The rear roller of a treadmill moves back to tension the belt. A guide on each side of the frame carries the end of its fixed shaft. Distances run forward from the rear end of the frame's side tube; heights are above the floor.

- Shaft end: 14.98 mm in diameter, axis 88 mm high. It stops 0.5 mm short of the side tube's inner face and has a 0.8 mm chamfer. It works from 35 mm down to 15 mm and is put in from the front.
- Side tube: 48 to 88 mm high, with a flat inner face for the guide.
- A bolt in a plate at the tube's end takes the belt's pull.
- Load: 1,200 N down, if someone steps on the roller near one end.
- Room: up to 113 mm high, and 80 mm forward, where the deck begins.
- 120 a year.

The bolt takes the pull, so the guide only has to carry the shaft and keep it level. A flat plate with an open slot does that: 53 x 50 x 4 mm, laser-cut from S235 and welded to the side tube.

The slot is 15.3 mm wide, which lets the shaft slide with 0.3 mm of play, and it opens to the front for assembly. It is 46 mm deep. Its round end stops the shaft just past the 20 mm of travel and leaves 7 mm of plate behind.

The plate spans 56 to 106 mm in height. The 24 mm below the slot lies against the tube, so the step load goes straight into the frame. The round shaft touches the slot's flat edge only along a line, 4 - 0.5 - 0.8 = 2.7 mm long. By Hertz's formula the pressure there peaks at 0.418 x √(1,200 x 210,000 / (2.7 x 7.49)) = 1,480 MPa, so the edge yields a little under a step. At about three times the yield point of S235, 700 MPa, a strip 1,200 / (2.7 x 700) = 0.63 mm wide carries the load. That dent is 0.63² / (8 x 7.49) = 0.007 mm deep, too shallow to hinder the shaft. There are no bends or threads.

The model, in FreeCAD:

```python
"""Take-up guide. x runs forward, with the side tube's rear end at -1745; y is the height above the floor."""

import FreeCAD as App
import Part
from FreeCAD import Vector

BED_REAR = -1745
ROLLER_Z = 88
TAKE_T = 4
TAKE_FRONT = -1692
TAKE_SLOT = (15.3, -1738)
TAKE_Z = (56, 106)

r = TAKE_SLOT[0] / 2
slot_x = TAKE_SLOT[1] + r  # centre of the slot's round end

outline = Part.makePolygon([
    Vector(slot_x, ROLLER_Z + r, 0),
    Vector(TAKE_FRONT, ROLLER_Z + r, 0),
    Vector(TAKE_FRONT, TAKE_Z[1], 0),
    Vector(BED_REAR, TAKE_Z[1], 0),
    Vector(BED_REAR, TAKE_Z[0], 0),
    Vector(TAKE_FRONT, TAKE_Z[0], 0),
    Vector(TAKE_FRONT, ROLLER_Z - r, 0),
    Vector(slot_x, ROLLER_Z - r, 0),
])
slot_end = Part.Arc(
    Vector(slot_x, ROLLER_Z - r, 0),
    Vector(TAKE_SLOT[1], ROLLER_Z, 0),
    Vector(slot_x, ROLLER_Z + r, 0),
).toShape()

profile = Part.Face(Part.Wire(outline.Edges + [slot_end]))
result = profile.extrude(Vector(0, 0, TAKE_T))
Part.show(result)
```
